- Links an air cylinder's floating joint to the sliding table of a cam drive, and moves 30 mm with them.
- Datum: the table's lug face, on the cylinder's axis.
- Lug: 6 mm thick, with a 6 mm hole. Its face reaches 5 mm above the axis and 6 mm to the nearer side. Behind it, a 1 mm washer and a 4.7 mm M5 nut have 15 mm of room.
- Floating joint: its end face is 39 mm before the lug. From it stands an M5 stud, 12.5 mm long, with a lock nut 2.5 mm thick. The joint takes up 0.5 mm of offset and 5° of tilt.
- The distance between joint and table must be adjustable at assembly.
- Load: 90 N along the axis, from a 16 mm bore at 0.45 MPa.
- Surroundings: cleanroom air, 20 to 25 °C.
- Quantity: 60 a year.

Strength hardly matters here: 90 N on an M5 thread of 14.2 mm² is 6 MPa, and the floating joint keeps bending out. The neighbours set the sizes. The rod is turned from 10 mm bright bar of 303 stainless, and the bar's diameter is left as it comes.

At 10 mm the shoulder is as large as the lug allows, since its face ends 5 mm above the axis. It bears all round the 6 mm hole.

The body is 35 mm long, which leaves 4 mm to the joint. The lock nut takes 2.5 mm of that, so the rod can be screwed 1.5 mm further in. The joint's stud reaches 8.5 mm into a thread 12 mm deep, which leaves depth for this.

At the table, lug, washer and nut add up to 6 + 1 + 4.7 = 11.7 mm, and the M5 stud is 13 mm long.

Spanner flats, 8 mm apart, hold the rod while the nuts are tightened. They start 18 mm from the joint's end, past the tapped hole, in solid metal.

The part in CadQuery (millimetres):

```python
"""Push rod. The origin is the end at the floating joint, 35 mm before the lug face; z points to the table."""

import cadquery as cq

RIGHT = cq.Vector(1, 0, 0)
PITCH = {2: 0.4, 2.5: 0.45, 3: 0.5, 4: 0.7, 5: 0.8, 6: 1, 10: 1}
GUIDE_H = 10

PAD_Z = 32
CAM_STROKE = 30
SOLE_AT = cq.Vector(44, 32.5, PAD_Z)
SOLE_T = 8
TABLE_AT = SOLE_AT + cq.Vector(-CAM_STROKE / 2, 0, SOLE_T + GUIDE_H)
TABLE_L = 60
CYLINDER_AT = cq.Vector(-84, 50, 57)
PISTON_ROD_OUT = 28
JOINT_AT = CYLINDER_AT + RIGHT * (PISTON_ROD_OUT - 6)
JOINT_L = 22
PUSH_ROD_AT = JOINT_AT + RIGHT * (JOINT_L + 4)
PUSH_ROD_L, PUSH_STUD = TABLE_AT.x - TABLE_L / 2 - PUSH_ROD_AT.x, 13
PUSH_ROD_D, PUSH_M, PUSH_TAP, PUSH_FLATS = 10, 5, 12, (8, (18, 28))


def turned(profile):
    return cq.Workplane("XZ").polyline(profile).close().revolve(360, (0, 0, 0), (0, 1, 0))


def tap(m, depth):
    """A blind tapped hole, up from the origin."""
    d, drilled = m - PITCH[m], depth + 2 * PITCH[m]
    drill = turned([(0, 0), (d / 2, 0), (d / 2, drilled), (0, drilled + 0.3 * d)])
    return cq.Workplane("XY").circle(m / 2).extrude(depth).union(drill)


def spanner_flats(flats, zs):
    return (
        cq.Workplane("XY", origin=(0, 0, zs[0]))
        .rarray(1, 1.5 * flats, 1, 2)
        .rect(2 * flats, flats / 2)
        .extrude(zs[1] - zs[0])
    )


def push_rod_profile():
    r, stud, end = PUSH_ROD_D / 2, PUSH_M / 2, PUSH_ROD_L + PUSH_STUD
    return [(0, 0), (r - 0.5, 0), (r, 0.5), (r, PUSH_ROD_L), (stud, PUSH_ROD_L), (stud, end - 0.6), (stud - 0.6, end), (0, end)]


rod = (
    turned(push_rod_profile())
    .cut(tap(PUSH_M, PUSH_TAP))
    .cut(spanner_flats(*PUSH_FLATS))
)

result = rod
```
